- Base of an indoor waiter robot, 52 kg plus a 15 kg tray. Origin midway between the drive wheels, x left, y rearward; underside 70 mm above the floor.
- Below: six castors with 60 × 60 plates, M6 on 48 squares, at (±120, -220), (±105, 228) and, turned 45°, (±217, 115). Drive forks: M5 on 34 × 42 at (±189, -140). Sensor bracket: M5 at (±63, -120) and (±63, -54).
- Through it: motors 80 wide from x = 83 to 186, with 44 mm tails to x = 51; wheels 127 × 36 at x = ±220. All come out sideways. Each drive swings about its fork's pin, at y = -140 and 34 mm under the plate: 4° up, 4.5° down.
- Above: frame feet, M6 at (±115, ±60) and (±92, ±83); battery clips, M5 at (±22, 26), (±22, 245), (±95.5, 180.5); rods, M6 at (±85, 125).
- M6 screws pass upward at (±140, -170), (±175, 160), (±189, 84); 20 mm cable ways at (0, -142), (0, -72).
- A skirt with a 584 × 610 opening, corner radius 290, drops over it.
- 120 a year.

Almost everything screws to this plate, so it must hold threads as well as weight. In 8 mm of 6061-T6 an M6 screw gets 1.3 diameters of thread, and only the battery's two rods get locknuts. The outline and the clearance holes are laser-cut; the threaded holes are then drilled and tapped in a jig.

The plate is a disc of 282 mm radius, which leaves 10 mm inside the skirt's opening at the sides. The castors need more, so each sits on a 68 mm square pad that may stand out past the disc.

The wells for motor and wheel run out to the rim, because a closed window would trap the drive. They clear the motor by 6 mm fore and aft while the drive is level. At full drop the motor leans back, and only 2 mm are left behind it. Between the two brake tails only a 90 mm strip joins front and rear. It is the weakest section, the more so at y = 26, where the holes of two battery clips leave 82 mm of it. The frame's feet on both sides of it help to bridge it.

The part in CadQuery (millimetres):

```python
"""Chassis plate. Here z = 0 is its underside."""

import math
import cadquery as cq

CASTOR_H = 70
CASTOR_PITCH = 48
CASTORS = [(side * x, y, angle) for x, y, angle in ((120, -220, 0), (217, 115, 45), (105, 228, 0)) for side in (1, -1)]  # x, y, and the turn of the top plate
CASTOR_SEATS, CASTOR_PAD = [cq.Location((x, y, 0), (0, 0, 1), angle) for x, y, angle in CASTORS], 68
PLATE_R, PLATE_T, PLATE_Z = 282, 8, CASTOR_H
PLATE_TOP = PLATE_Z + PLATE_T
MOTOR_WELL, WHEEL_WELL = (74, 200, -46, 46), (180, PLATE_R + 20, -86, 70)  # x from, x to, y from, y to; open to the rim, so that a drive comes out sideways
BRAKE_WELL = (45, 80, -28, 28)
THICK = 6
PILLARS = [(140, -170), (-140, -170), (175, 160), (-175, 160)]
PLATE_GROMMET = (20, PLATE_T)
CLEAR = {3: 3.4, 4: 4.5, 5: 5.5, 6: 6.6}  # ISO 273 clearance holes
GEAR_X = 186
SWING_X = GEAR_X + THICK / 2
PIVOT_Y = -140
FORK_PITCH = (34, 42)
SPRING_Y = 84
POST_X = 92
POST_Y = 60
POSTS = [(POST_X, POST_Y), (-POST_X, POST_Y), (-POST_X, -POST_Y), (POST_X, -POST_Y)]
FOOT_HOLES = [(23, 0), (0, 23)]
BATTERY = (153, 181, 240)
BATTERY_Y = 135.5
BATTERY_PLAY = 2  # on each side of the pack
CLIP_X = 22
CLIP_HOLE = 17
ROD_X = 85
ROD_Y = 125
HANGER_W = 100
HANGER_FLANGE = 24
HANGER_FROM = -158
HANGER_TO = -40
TAPE_Y = -142
TAG_Y = -72
SENSOR_LEADS = [(0, TAPE_Y), (0, TAG_Y)]
HANGER_SCREWS = [(x * (HANGER_W + HANGER_FLANGE + 2) / 2, y) for x in (1, -1) for y in (HANGER_FROM + 38, HANGER_TO - 14)]


def grid(width, height):
    return [(i * width / 2, j * height / 2) for i in (1, -1) for j in (1, -1)]


def spot(place, x, y):
    return (place * cq.Location((x, y, 0))).toTuple()[0][:2]


def window(x0, x1, y0, y1):
    return cq.Workplane("XY").center((x0 + x1) / 2, (y0 + y1) / 2).rect(x1 - x0, y1 - y0).extrude(PLATE_T)


def holes(body, spots, d):
    return body.faces(">Z").workplane(origin=(0, 0, PLATE_T)).pushPoints(spots).hole(d)


def post_place(k):
    return cq.Location((*POSTS[k], PLATE_TOP), (0, 0, 1), 90 * k)


BATTERY_END, BATTERY_SIDE = BATTERY[1] / 2 + BATTERY_PLAY, BATTERY[0] / 2 + BATTERY_PLAY
CLIP_PLACES = [*[cq.Location((x, BATTERY_Y + way * BATTERY_END, PLATE_TOP), (0, 0, 1), 90 * way) for way in (1, -1) for x in (CLIP_X, -CLIP_X)],
               *[cq.Location((side * BATTERY_SIDE, BATTERY_Y + 45, PLATE_TOP), (0, 0, 1), 90 - 90 * side) for side in (1, -1)]]
CASTOR_SCREWS = [spot(seat, x, y) for seat in CASTOR_SEATS for x, y in grid(CASTOR_PITCH, CASTOR_PITCH)]
CLIP_SCREWS = [spot(place, CLIP_HOLE, 0) for place in CLIP_PLACES]
FOOT_SCREWS = [spot(post_place(k), *hole) for k in range(4) for hole in FOOT_HOLES]
FORK_SCREWS = [(side * SWING_X + x, PIVOT_Y + y) for side in (1, -1) for x, y in grid(*FORK_PITCH)]
GUIDES, RODS = [(SWING_X, SPRING_Y), (-SWING_X, SPRING_Y)], [(ROD_X, ROD_Y), (-ROD_X, ROD_Y)]
PLATE_TAPPED = {6: [*CASTOR_SCREWS, *FOOT_SCREWS, *RODS], 5: [*FORK_SCREWS, *CLIP_SCREWS, *HANGER_SCREWS]}


def plate_blank():
    wells = window(*BRAKE_WELL).union(window(*MOTOR_WELL)).union(window(*WHEEL_WELL)).edges("|Z").fillet(6)
    plate = cq.Workplane("XY").circle(PLATE_R).extrude(PLATE_T).cut(wells).cut(wells.mirror("YZ"))
    plate = plate.edges("|Z").filter(lambda e: math.hypot(e.Center().x, e.Center().y) > PLATE_R - 1).fillet(6)
    pad = cq.Workplane("XY").rect(CASTOR_PAD, CASTOR_PAD).extrude(PLATE_T).edges("|Z").fillet(8)
    for seat in CASTOR_SEATS:
        plate = plate.union(cq.Workplane(obj=pad.val().moved(seat)))
    plate = holes(plate, SENSOR_LEADS, PLATE_GROMMET[0])
    return holes(plate, PILLARS + GUIDES, CLEAR[6])


plate = plate_blank()
for d, spots in PLATE_TAPPED.items():
    plate = holes(plate, spots, d)

result = plate
```
